Under the vertical ram of a gantry hangs a vacuum head for long boards, and this is the head's main member. From the ram's centre, a 220 × 200 mm mounting pad is welded on top, and two cross arms, each 80 mm wide, are welded underneath 400 mm to the front and rear. Arms, cup bars and board weigh 130 kg and are lifted at up to 2.5 m/s². A valve deck lies on the front half, held by four M4 screws 45 mm either side of centre, 260 and 430 mm forward. Two M5 screws from a filter end about level with the deck's underside, 12 mm right of centre, 295 and 405 mm forward. Yearly need: 60.

Board and bars hang 400 mm out from the ram, so the member must be stiff in bending and twist yet light enough to lift every cycle. A closed S235 tube of 140 × 100 × 4 mm does both. At 1,000 mm it runs 60 mm past each arm, which leaves room for the welds.

Each arm carries 65 kg × 12.3 m/s² = 800 N, 300 mm from the pad's edge. That gives 4 MPa and about 0.01 mm of sag.

All holes are in the upper wall only and drilled in a jig. Four are tapped M4 for the deck. Two of 7.5 mm give the filter's screw ends room, so the deck can lie flat. The tube is sawn square for welded end caps and painted with the rest of the frame.

CAD program (CadQuery, mm):

```python
"""Spine. The origin is on the tube's axis at its front end: y runs to the rear, z up, and the ram's centre is at x = 0, y = 500."""

import cadquery as cq


def grid(us, vs):
    return [(u, v) for u in us for v in vs]


def pair(middle, spacing):
    return [middle - spacing / 2, middle + spacing / 2]


def four(du, dv, u=0, v=0):
    return grid(pair(u, du), pair(v, dv))


LOOSE = {5: 6.5, 6: 7.5, 8: 9.5}  # roomy holes by screw size; the ends of the filter's M5 screws get the one for M6
RAM_X = 50
SPINE, SPINE_L = (140, 100, 4), 1000
DECK_SCREWS = four(90, 170, RAM_X, -345)
FILTER_AT = (62, -350)
FILTER = (40, 92, 6)


def tube(length, size):
    w, h, wall = size
    along_y = (True, False, True)
    outside = cq.Workplane("XY").box(w, length, h, centered=along_y).edges("|Y").fillet(1.5 * wall)
    inside = cq.Workplane("XY").box(w - 2 * wall, length, h - 2 * wall, centered=along_y).edges("|Y").fillet(0.5 * wall)
    return outside.cut(inside)


def ears(size, at=(0, 0)):
    """The two screws of a unit that is fixed by a lug at each end."""
    return grid([at[0]], pair(at[1], size[1] + 18))


def shifted(points, du=0, dv=0):
    return [(u + du, v + dv) for u, v in points]


drilled = ((4, DECK_SCREWS), (LOOSE[6], ears(FILTER, FILTER_AT)))

result = tube(SPINE_L, SPINE)
for d, spots in drilled:
    holes = cq.Workplane("XY").pushPoints(shifted(spots, -RAM_X, SPINE_L / 2)).circle(d / 2).extrude(SPINE[1])
    result = result.cut(holes)
```
